The hub joins a generator's shaft to the steel web that carries its magnet rim, and passes on 340 N m in service and up to 1,100 N m for a moment in a short circuit. On the shaft it has a seat of 70.06 mm diameter between an 82 mm collar and a circlip, 110 mm apart, with a round-ended key 20 mm wide and 90 mm long that stands 4.5 mm out of the seat; the web is 15.88 mm thick, has a 110.8 mm hole, stands at the middle of this length, and is slid on from the collar's end. Web and hub must run true together at up to 1,100 rpm, and 300 hubs are needed a year.

The hub has to be welded to the web and still fit the shaft closely, so it is S355, which welds well, turned from hollow bar. Welding would distort a finished bore. The 70 mm bore is therefore finished, and the keyway broached, only after the rotor body has been welded and stress relieved.

The bore is 0.06 mm tight on the shaft. The key alone can take the worst torque: 1,100 N m / 0.035 m is 31 kN, on a flank of 4.5 x 70 mm, or 100 MPa. The keyway is 4.9 mm deep, so the key bears on its flanks and not on its top, and 15 mm of steel remain over it.

At 110 mm the hub fills the space between collar and circlip and can't wander. Outside it is 110 mm in diameter in front and 114 mm behind. The 2 mm step stops the web at its place for welding.

The part in build123d (millimetres):

```python
"""Rotor hub."""

from build123d import *

LEAD_IN = 1
HUB_BORE = 70
ROTOR_KEY = (90, 20, 12)
HUB_KEYWAY = 4.9
HUB_D, HUB_LENGTH = 110, 110
WEB_SHEET = 15.88
WEB_STOP = 2


def half_section(points):
    """The outline of a round piece: (r, z), or (r, z, radius) at a rounded corner."""
    with BuildSketch(Plane.XZ) as outline:
        with BuildLine():
            Polyline(*[corner[:2] for corner in points], close=True)
        make_face()
        for r, z, radius in [corner for corner in points if len(corner) == 3]:
            fillet(outline.vertices().sort_by_distance((r, z))[0], radius)
    return outline.sketch


def hub_outline():
    """(r, z) of the outside, with the web's stop, and of the bore, each from the front."""
    bore, seat, stop, end = HUB_BORE / 2, HUB_D / 2, HUB_D / 2 + WEB_STOP, HUB_LENGTH / 2
    return ([(seat - LEAD_IN, end), (seat, end - LEAD_IN), (seat, -WEB_SHEET / 2), (stop, -WEB_SHEET / 2),
             (stop, LEAD_IN - end), (stop - LEAD_IN, -end)],
            [(bore + LEAD_IN, end), (bore, end - LEAD_IN), (bore, LEAD_IN - end), (bore + LEAD_IN, -end)])


outside, bore = hub_outline()
with BuildPart() as hub:
    revolve(half_section(outside + bore[::-1]), Axis.Z)
    Box(HUB_BORE / 2 + HUB_KEYWAY, ROTOR_KEY[1], HUB_LENGTH, align=(Align.MIN, Align.CENTER, Align.CENTER), mode=Mode.SUBTRACT)

result = hub.part
```
